Piston rod for the roller arms' cylinders, 120 a year (two per head).

Positions are from the base pin with the cylinder shut. The piston fills 66 to 98; it has an M24x2 thread in its first 18 and a plain bore of 26 in the rest, where an O-ring of 22 × 2 must seal. The gland is made for a 35 mm rod, with guide ring, U-cup and wiper, and is slid on from the piston's end. The rod eye begins at 348 and has an M27x2 thread; its cross bore opens at 373. The stroke is 177, and the pins are then 569 apart.

Bore 63. At peak, the rod pushes with 91 kN and pulls with 63 kN. The outer part meets bark, grit and water each time it runs out.

The rod is turned from quenched and tempered 42CrMo4, then ground and hard-chromed where it runs through the seals, since grit and water reach it there.

Fully out, the pins are 569 apart. Taken as a plain 35 rod over that length, it buckles at π² × 206,000 × 73,000 / 569² = 458 kN, five times the push.

At the piston's end, an M24 thread holds and a seat of 25.95 centres. The seat has a groove of 22.9 for the O-ring. The piston bears on a shoulder at 98, from which a cone 4 long rises from 32.5 to full diameter; it leads the gland's seals on without cutting them.

The weakest section in pull is the thread's relief, 21 in diameter: 63,000 / 346 = 182 MPa.

At the other end, the M27 stub is 24 long. It ends at 372, 1 short of the eye's cross bore, so it cannot press on the bush.

CAD program (build123d, mm):

```python
"""Short rod."""

import math
from functools import cache
from build123d import *

ROD_D = 35
ROD_THREAD = 24
EYE_THREAD = 27
SHORT_RAM = (392, 177)
PISTON_AT = 66
PISTON_LENGTH = 32
ROD_FOOT, EYE_STUB, PISTON_GRIP, PISTON_SEAT, CHROME = 44, 24, 18, 26, 0.02
CORE_SEAL = (23.5, 2.6, 22.9)


def shape(points):
    """A face through corners (x, y), rounded corners (x, y, radius) and points (x, y, "arc") that an arc passes."""
    at = [Vector(p[0], p[1]) for p in points]
    edges, ends = [], []
    for k, p in enumerate(points):
        first = last = at[k]
        if len(p) == 3 and p[2] != "arc":
            u, v = (at[k - 1] - at[k]).normalized(), (at[(k + 1) % len(at)] - at[k]).normalized()
            half = math.radians(u.get_angle(v)) / 2
            first, last = at[k] + u * (p[2] / math.tan(half)), at[k] + v * (p[2] / math.tan(half))
            edges.append(Edge.make_three_point_arc(first, at[k] + (u + v).normalized() * (p[2] / math.sin(half) - p[2]), last))
        ends.append((first, last))
    for k, p in enumerate(points):
        if p[-1] == "arc":
            edges.append(Edge.make_three_point_arc(at[k - 1], at[k], at[(k + 1) % len(at)]))
        elif points[k - 1][-1] != "arc":
            edges.append(Edge.make_line(ends[k - 1][1], ends[k][0]))
    face = Face(Wire(edges))
    return face if face.normal_at().Z > 0 else -face


def turned(start, outside, inside=(), lead=1):
    """Half section of a turned piece: steps (diameter, up to z) or cones (diameter, up to z, end diameter) from start, with lead-in chamfers at both ends."""
    def side(steps, way):
        points = [q for (d, z1, *cone), z0 in zip(steps, [start, *(s[1] for s in steps)]) for q in ((d / 2, z0), ([d, *cone][-1] / 2, z1))]
        points = [q for q, last in zip(points, [None, *points]) if q != last]
        (r0, z0), (r1, z1) = points[0], points[-1]
        return [(r0 + way * lead, z0), (r0, z0 + lead), *points[1:-1], (r1, z1 - lead), (r1 + way * lead, z1)]
    inner = side(inside, 1) if inside else [(0, start), (0, outside[-1][1])]
    return Plane.XZ * shape(side(outside, -1) + inner[::-1])


def grooved(d, *grooves, shift=0):
    """Steps of diameter d that are broken by grooves (from, width, diameter)."""
    return [step for z, width, floor in sorted(grooves) for step in ((d, shift + z), (floor, shift + z + width))]


def rod(size):
    """Screwed into piston and eye. It is drawn as ground, and is 35 f7 with its chrome; the gland rides up the cone at the piston's end."""
    shoulder, foot, d = PISTON_AT + PISTON_LENGTH, size[0] - ROD_FOOT, ROD_D - 0.04 - 2 * CHROME
    with BuildPart() as p:
        revolve(turned(PISTON_AT + 0.5, [(ROD_THREAD, PISTON_AT + PISTON_GRIP - 1.5), (ROD_THREAD - 3, PISTON_AT + PISTON_GRIP + 2),
                                         *grooved(PISTON_SEAT - 0.05, CORE_SEAL, shift=PISTON_AT), (PISTON_SEAT - 0.05, shoulder), (d - 2.4, shoulder + 4, d), (d, foot),
                                         (EYE_THREAD - 3, foot + 4), (EYE_THREAD, foot + EYE_STUB)]))
    return p.part


@cache
def make_short_rod():
    return rod(SHORT_RAM)


result = make_short_rod()
```
